Two gas sensors hang in the middle of a pipe at the end of a hollow stem. The stem's lower end is z = 0.

- Top: it is welded into a 10.1 mm pocket that opens at z = 27 and ends at z = 35. The part with the pocket has a locating pin that sets its angle in the pipe. The pin stands 13.7 mm from the stem's axis towards +X, the way the gas flows.
- Bottom: a guard tube, 10 mm outside and 8 mm bore, is welded on at z = 0.
- Inside the joint sits a ceramic sensor holder 7.85 mm in diameter, reaching up to z = 4. Its two lugs, 1.85 mm wide and 9.6 mm across their tips, rise to z = 1.5 and must set the sensors' angle across the flow.
- A glass feedthrough with a steel body 7.95 mm in diameter and 5 mm high has its top at z = 11 and must be gas-tight in the stem.
- Line pressure of 16 bar, 24 bar on test, pushes the feedthrough upwards.
- Six AWG 30 wires run up inside. Damp air, -30 to 80 °C. Make 2,000 a year.

Pressure should seat the feedthrough, never push it off. So the 8 mm bore at the tip stops at z = 11 in a shoulder, and above it the bore is 6 mm. At 24 bar the push is 50 mm² x 2.4 MPa = 120 N, about 6 MPa on the shoulder, so the weld has mainly to seal.

I turn the stem from 316 tube, 10 mm outside and 6 mm bore, 35 mm long. Starting from tube leaves only the tip to bore out. There the wall is 1 mm, thin enough for a laser to weld through to the feedthrough's body.

A notch 2 mm wide and 1.8 mm deep runs across the lower end for the holder's lugs. With 0.15 mm of play over 9.6 mm, it holds the sensors' angle within about 1°. It is milled after the stem is welded in at the top, so that weld distortion and loose angles do not matter.

CAD program (FreeCAD, mm):

```python
"""Stem."""

import FreeCAD as App
import Part
from FreeCAD import Vector

SEAT = 52  # above the pipe's axis
SPIGOT_L = 12
WIRE_BORE = 6
STEM_D, STEM_Z, STEM_IN = 10, 13, 8  # it ends 13 above the pipe's axis
STEM_L = SEAT - SPIGOT_L + STEM_IN - STEM_Z
TIP_BORE, SHOULDER_Z = 8, 11
NOTCH_W = 2
NOTCH_DEEP = 1.8

stem = Part.makeCylinder(STEM_D / 2, STEM_L)
stem = stem.cut(Part.makeCylinder(WIRE_BORE / 2, STEM_L))
stem = stem.cut(Part.makeCylinder(TIP_BORE / 2, SHOULDER_Z))  # the line presses the feedthrough against this shoulder
notch = Part.makeBox(NOTCH_W, 2 * STEM_D, NOTCH_DEEP, Vector(-NOTCH_W / 2, -STEM_D, 0))
stem = stem.cut(notch)  # cut after welding, square to the locating pin

result = stem.removeSplitter()
Part.show(result)
```
